- This piece closes the debris compartment of a pool robot. It opens 105° by hand about an axis at y 1, z 224.
- Datum: pool floor under the robot's centre; y rearward, z up, mm.
- Fixed cover ahead: edge at y 30, bowing back to y 39 round a water outlet at x 0. It leans forward as it rises, and at the crown lies 0.6 mm ahead of these lines.
- Body shell below: edge rises from z 205.5 at y 30 to z 210 at y 171. Its rear face is near y 165.
- Two hinge arms: flat soles at z 218, x ±70, with 3.3 mm holes at y 57 and 73.
- Latch: foot at z 218, 3.3 mm holes at (±9, 144.5). Its 36 mm wide thumb pad stands behind y 157 and, when pressed, swings forward under this piece to about y 152.5, below z 221.
- Basket below: 224 × 101, centred at y 96.5. Its grip tops out at z 228.5 and must not float up.
- Full sun, chlorinated water.
- 20,000 needed yearly.

Sun and a visible surface call for ASA, and the curved skin with its hidden bosses calls for injection moulding. The wall is 2.5 mm.

Six bosses hang from the skin to z 218: four for the hinge arms and two for the latch. All take screws from below, so the outside stays plain and the core draws straight out.

Two ribs at x ±30 end 0.6 mm above the basket's grip. They hold the basket down without keeping the lid from closing.

A 39 mm notch in the rear edge leaves the 36 mm latch pad free. Beside it, two lips stand about 7 mm beyond the rear face, so fingers can lift the lid while a thumb presses the pad. The front edge follows the bowed seam. Both edges have draft, so the gap grows from about 1 mm low on the sides to 1.7 mm at the crown.

The part in build123d (millimetres):

```python
"""Lid."""

import functools
import math
from build123d import *

SIDES = (1, -1)
WALL = 2.5
DRAFT = 0.6
TAIL_Y = 171
FOOT_X, FOOT_Z, CORNER = 147, 168, (98, 124.5)
WALL_LEAN, WALL_BOW, CORNER_GROWTH = 0.09, 0.0028, 0.18
ROOF_X = (101, 117.5, 142)
ROOF = [
    (-184, 241.5, 63, 239, 237.5, 228.5, 219.5, 192),
    (-154, 242, 65, 240, 239, 233.5, 224.5, 194),
    (-124, 242.5, 67, 241, 240.5, 238.5, 231.5, 198),
    (-84, 242.5, 71, 240.5, 240.5, 239.5, 234, 200),
    (-44, 242, 74, 239, 240, 239, 233.5, 201),
    (-4, 241, 74, 237, 239, 237, 231.5, 202),
    (30, 239, 72, 235, 238, 235, 229.5, 203),
    (85, 235.5, 66, 231.5, 236, 232, 227, 206),
    (124, 233, 57, 230, 234.5, 229.5, 225, 208),
    (142, 231, 53, 228.5, 232, 227, 222.5, 207.5),
    (159, 223.5, 51, 222, 223.5, 220, 217, 204),
    (185, 207, 49, 206, 206, 204, 202, 191),
]
SEAM_Y = 30
LID_Z = (205.5, 210)
SEAM_GAP = 0.5
SEAM_BOW = (26, 9)
KNEE_R = 8
HINGE_X = 70
ARM_SCREWS_Y = (57, 73)
LID_BOSS_Z = 218
LATCH_SCREW = (9, 144.5)
LATCH_W = 36
LID_NOTCH_Y, LID_LIP = 156, (40, 172)
BASKET_Y = 96.5
GRIP_Z = 228.5
TILT = math.tan(math.radians(DRAFT))


def lid_seam(y):
    return LID_Z[0] + (LID_Z[1] - LID_Z[0]) * (y - SEAM_Y) / (TAIL_Y - SEAM_Y)


SMALL = (2.9, 2.3, 3.3, 6.5)
PILOT = 1
BOSS = 3
ALONG_X = Plane.YZ
FORWARD = Plane.XZ


def outline(points, z=0):
    """A closed wire through corners (x, y) or (x, y, radius)."""
    ends = []
    for before, p, after in zip(points[-1:] + points[:-1], points, points[1:] + points[:1]):
        at = Vector(p[0], p[1], z)
        if len(p) < 3:
            ends.append((at, None, at))
            continue
        u, v = ((Vector(q[0], q[1], z) - at).normalized() for q in (before, after))
        half = math.radians(u.get_angle(v)) / 2
        ends.append((at + u * (p[2] / math.tan(half)), at + (u + v).normalized() * (p[2] / math.sin(half) - p[2]), at + v * (p[2] / math.tan(half))))
    edges = []
    for (a, mid, b), following in zip(ends, ends[1:] + ends[:1]):
        edges += [Edge.make_three_point_arc(a, mid, b)] if mid is not None else []
        edges += [Edge.make_line(b, following[0])] if (following[0] - b).length > 1e-6 else []
    return Wire(edges)


def inset(points, d):
    """The same corners, d further in."""
    way = math.copysign(1, sum(a[0] * b[1] - a[1] * b[0] for a, b in zip(points, points[1:] + points[:1])))
    out = []
    for before, p, after in zip(points[-1:] + points[:-1], points, points[1:] + points[:1]):
        u, v = Vector(p[0] - before[0], p[1] - before[1]).normalized(), Vector(after[0] - p[0], after[1] - p[1]).normalized()
        k = way * d / (1 + u.dot(v))
        radius = [max(p[2] - d * way * math.copysign(1, u.cross(v).Z), 0.3)] if len(p) > 2 else []
        out.append((p[0] - k * (u.Y + v.Y), p[1] + k * (u.X + v.X), *radius))
    return out


def rect(w, h, r=0, at=(0, 0)):
    return [(at[0] + i * w / 2, at[1] + j * h / 2, *([r] if r else [])) for i, j in ((-1, -1), (1, -1), (1, 1), (-1, 1))]


def mirrored(half):
    """Corners for x >= 0, and then their mirror images."""
    return half + [(-p[0], *p[1:]) for p in half[::-1] if p[0]]


def sketch(points, z=0, plane=Plane.XY):
    return plane * Face(outline(points, z))


def walled(foot, head):
    """The solid between two outlines, with true planes and cones for walls wherever they allow it."""
    faces = [Face(foot), Face(head)]
    for a, b in zip(foot.edges(), head.edges()):
        if a.geom_type == GeomType.LINE and (a % 0).cross(b % 0).length < 1e-9:
            faces.append(Face(Wire.make_polygon([a @ 0, a @ 1, b @ 1, b @ 0])))
        elif a.geom_type == GeomType.CIRCLE and (a.arc_center - b.arc_center).cross(Vector(0, 0, 1)).length < 1e-7 and abs(a.length / a.radius - b.length / b.radius) < 1e-7:
            faces.append(Face.revolve(Edge.make_line(a @ 0, b @ 0), math.degrees(a.length / a.radius), Axis(a.arc_center, (a @ 0 - a.arc_center).cross(a % 0))))
        else:
            faces.append(Face.make_surface_from_curves(a, b))
    solid = Solid(Shell(faces))
    return solid.fix()


def pad(points, z0, z1, draft=DRAFT, plane=Plane.XY, top=None):
    """An outline at z0, drawn to z1 and narrowing by the draft on its way."""
    if not draft and not top:
        return plane * Solid.extrude(sketch(points, z0), (0, 0, z1 - z0))
    return plane * walled(outline(points, z0), outline(top or inset(points, abs(z1 - z0) * math.tan(math.radians(draft))), z1))


def post(d, z0, z1, at=(0, 0), draft=DRAFT, plane=Plane.XY):
    """A round boss or hole of diameter d at z0, narrowing by the draft toward z1."""
    base, h = Plane((*at, z0), (1, 0, 0), (0, 0, math.copysign(1, z1 - z0))), abs(z1 - z0)
    return plane * (Solid.make_cone(d / 2, d / 2 - h * math.tan(math.radians(draft)), h, base) if draft else Solid.make_cylinder(d / 2, h, base))


def pilot(screw, z0, z1, at=(0, 0), plane=Plane.XY):
    """The cored hole in which a screw forms its thread, with its mouth at z0."""
    return post(screw[PILOT] + 0.1, z0, z1, at, 0.52, plane)


def fair(points, z=0):
    """A fair curve, steered by its control points."""
    spans = len(points) - 3
    return Edge.make_bspline([(*p[:2], z) for p in points], [0] * 3 + list(range(spans + 1)) + [spans] * 3, 3)


def closed(curve, *corners):
    way = [curve @ 1, *(Vector(*c, (curve @ 0).Z) for c in corners), curve @ 0]
    return Wire([curve, *(Edge.make_line(a, b) for a, b in zip(way, way[1:]))])


def between(rows, y):
    """The row at y, on curves that pass through the rows and never overshoot them."""
    rates = [[(v - u) / (b[0] - a[0]) for u, v in zip(a, b)] for a, b in zip(rows, rows[1:])]
    slopes = [rates[0], *([2 * p * q / (p + q) if p * q > 0 else 0 for p, q in zip(a, b)] for a, b in zip(rates, rates[1:])), rates[-1]]
    k = min(max(sum(r[0] <= y for r in rows) - 1, 0), len(rates) - 1)
    h = rows[k + 1][0] - rows[k][0]
    t = (y - rows[k][0]) / h
    return [(1 + 2 * t) * (1 - t) ** 2 * a + t * (1 - t) ** 2 * h * p + t * t * (3 - 2 * t) * b + t * t * (t - 1) * h * q for a, b, p, q in zip(rows[k], rows[k + 1], slopes[k], slopes[k + 1])]


@functools.cache
def side_walls(w):
    def plan(z):
        rise = max(z - FOOT_Z, 0)
        foot = FOOT_X + max(FOOT_Z - z, 0) * TILT - w * math.hypot(1, (WALL_LEAN + 2 * WALL_BOW * rise) * (rise > 0))
        x = foot - WALL_LEAN * rise - WALL_BOW * rise**2
        return outline(mirrored([(x, -200), (x, CORNER[1] + x - CORNER[0], foot - CORNER[0] + CORNER_GROWTH * rise * (1 + w / 30))]), z)
    return Solid.make_loft([plan(FOOT_Z + 20 * k) for k in range(5)]), Solid.make_loft([plan(110), plan(FOOT_Z)], ruled=True)


@functools.cache
def roof(w):
    def section(y):
        _, crown, panel_x, panel_z, ridge_z, *heights = between(ROOF, y)
        flank, shoulder, eave = (Vector(x, z) for x, z in zip(ROOF_X, heights))
        panel, ridge, down = Vector(panel_x, panel_z), Vector(panel_x + 9, ridge_z), (eave - shoulder).normalized()
        bow = Vector(panel_x / 2, crown - (crown - panel_z) / 6)
        half = [eave + down * 22, eave, shoulder + down * 5, shoulder, shoulder + (flank - shoulder) * 0.3, flank, ridge + (flank - ridge) * 0.15, ridge, panel, panel + (bow - panel) * 0.1, bow, Vector(0, crown)]
        depth = w * math.hypot(1, (between(ROOF, y + 1)[1] - between(ROOF, y - 1)[1]) / 2)
        half = [(p.X, p.Y) for p in half]
        beyond = (half[0][0] + down.X * 5, half[0][1] + down.Y * 5)
        points = inset(mirrored([beyond] + half), depth)[1:-1]
        return FORWARD * closed(fair(points, -y), (points[-1][0], 150), (points[0][0], 150))
    return Solid.make_loft([section(ROOF[0][0] + (ROOF[-1][0] - ROOF[0][0]) * k / 30) for k in range(31)])


@functools.cache
def skin(w):
    body = (side_walls(w)[0] & roof(w)).solid()
    return body if w else body.fillet(KNEE_R, [e for e in max(body.faces(), key=lambda f: f.center().Z).edges() if e.center().Y > ROOF[0][0] + 1])


def seam_plan(gap, z0=160, z1=260):
    """All ahead of the seam between top cover and lid, which bows back round the outlet."""
    half = [(0, SEAM_Y + SEAM_BOW[1] + gap), (SEAM_BOW[0] * 0.6, SEAM_Y + SEAM_BOW[1] + gap, 20), (SEAM_BOW[0] + 2, SEAM_Y + gap, 6), (200, SEAM_Y + gap), (200, -250)]
    points = mirrored(half[1:])
    lean = math.copysign(TILT, -gap)
    return pad(inset(points, lean * (z0 - LID_Z[0])), z0, z1, top=inset(points, lean * (z1 - LID_Z[0])))


def hanging_boss(screw, z, at):
    """A screw boss that rises from z into the roof.."""
    return post(screw[BOSS], z, 250, at, -DRAFT) - pilot(screw, z, 250, at)


def below_lid(d):
    return pad([(-50, 100), (250, 100), (250, lid_seam(250) + d), (-50, lid_seam(-50) + d)], -250, 250, 0, ALONG_X)


def latch_window():
    """The notch in the lid's rear edge, in which the latch's pad stands free.."""
    return pad(rect(LATCH_W + 3, 100, 2, (0, LID_NOTCH_Y + 50)), LID_Z[0], 240, -DRAFT)


bosses = [(s * HINGE_X, y) for s in SIDES for y in ARM_SCREWS_Y] + [(s * LATCH_SCREW[0], LATCH_SCREW[1]) for s in SIDES]
with BuildPart() as room:
    add(skin(WALL))
    add([hanging_boss(SMALL, LID_BOSS_Z, at) for at in bosses], mode=Mode.SUBTRACT)
    add([pad(rect(1.4, 30, at=(s * 30, BASKET_Y)), GRIP_Z + 0.6, 250, -DRAFT) for s in SIDES], mode=Mode.SUBTRACT)  # they hold the basket down by its grip
with BuildPart() as part:
    add(skin(0))
    add(seam_plan(SEAM_GAP + 0.3), mode=Mode.SUBTRACT)
    add([pad(rect(LATCH_W, 16, 4, (s * LID_LIP[0], LID_LIP[1] - 8)), LID_Z[1] - 1, LID_Z[1] + WALL) for s in SIDES])  # finger lips
    add(latch_window(), mode=Mode.SUBTRACT)
    add(below_lid(0), mode=Mode.SUBTRACT)
    add(room.part, mode=Mode.SUBTRACT)

result = part.part
```
